- The rear of a trailer is closed by an upright 6 mm steel panel. This part runs round its top and sides on the front face, stiffens its edge, sheds dirt and carries three lamps.
- Heights are from the road, y from the centre line. The panel's top edge is level at 1,435 to y = ±630, then falls 9 degrees to the sides at ±1,290.
- The rails' top flanges end 100 mm ahead of the panel, with their tops at 1,435. Between there and the panel the rail webs reach 1,420.
- The fenders end 159 mm ahead of the panel.
- Lamps: 2 in round, in grommets for a 59 mm hole. One on each side at height 1,230; one on the left slope, 380 out from the knee. They stand 10 proud, and the trailer may be 2,600 wide.
- 300 a year; spray and salt.

The lamps fix the outside: 1,300 less 10 leaves the side faces at ±1,290.

I make the cap as one strip of 6 mm plate, 100 wide and about 3.3 m long, bent at four places. It fills the gap between the flange ends and the panel, and its top is level with both. The knees at ±630 bend 9 degrees and the shoulders 81, all with 20 inside radius. The bend lines are only 100 long, so the brake work is light. The sides run down to 980, well past the lamps.

The three 59 holes sit in the middle of the strip, with 20 mm of plate beside each. They are laser-cut in the flat, clear of the bends. The material is S355 like the panel, for welding and painting with it.

The part in OpenSCAD (millimetres):

```openscad
// Rear cap. x runs back from the trailer's nose, and the panel's front face is at RAIL_END; z is the height from the road.

$fn = 96;

PLATE = 6;
BEND_R = 20;
HALF_WIDTH = 1290;
RAIL_Y = 550;
FLANGE_W = 150;
RAIL_TOP = 1485;
RAIL_END = 13510;
// the rails' tops slope down towards the panel
TAIL_FROM = 11750;
TAIL_L = 1660;
TAIL_DROP = 50;
FLANGE_OUT = RAIL_Y + FLANGE_W / 2;
CAP_ANGLE = 9;
FLAP_Z = 940;
MARKER_D = 59;
SIDE_MARKER_Z = 1230;

function whole(half) = concat(
    [for (i = [len(half) - 1 : -1 : 0]) [-half[i].x, half[i].y]],
    half
);

EDGE_Y = HALF_WIDTH - PLATE / 2;
CAP_Z = RAIL_TOP - TAIL_DROP;
CAP_START = TAIL_FROM + TAIL_L;
WING_TOP = CAP_Z - (EDGE_Y - FLANGE_OUT - 5) * tan(CAP_ANGLE);
CAP_LINE = [
    [FLANGE_OUT + 5, CAP_Z - PLATE / 2],
    [EDGE_Y, WING_TOP - PLATE / 2],
    [EDGE_Y, FLAP_Z]
];
CAP_X = (CAP_START + RAIL_END) / 2;

// Outline of the block under the cap, offset from the middle line of the plate.
module block(dist, r) {
    offset(r = r)
        offset(delta = dist - r)
            polygon(whole(CAP_LINE));
}

module cap() {
    translate([CAP_START, 0, 0])
        rotate([90, 0, 90])
            linear_extrude(RAIL_END - CAP_START)
                difference() {
                    block(PLATE / 2, BEND_R + PLATE);
                    block(-PLATE / 2, BEND_R);
                }
}

module below() {
    translate([CAP_X, 0, FLAP_Z + 40 - 50])
        cube([2 * (RAIL_END - CAP_START), 3 * HALF_WIDTH, 100], center = true);
}

// lamp hole in the sloping wing
module abs_lamp() {
    translate([CAP_X, -CAP_LINE[0].x, CAP_LINE[0].y])
        rotate([CAP_ANGLE, 0, 0])
            translate([0, -380, 0])
                cylinder(d = MARKER_D, h = 2 * PLATE, center = true);
}

// marker holes in both sides
module side_markers() {
    translate([CAP_X, 0, SIDE_MARKER_Z])
        rotate([90, 0, 0])
            cylinder(d = MARKER_D, h = 2 * (HALF_WIDTH + PLATE), center = true);
}

// bent plate, open below the side flaps
difference() {
    cap();
    below();
    abs_lamp();
    side_markers();
}
```
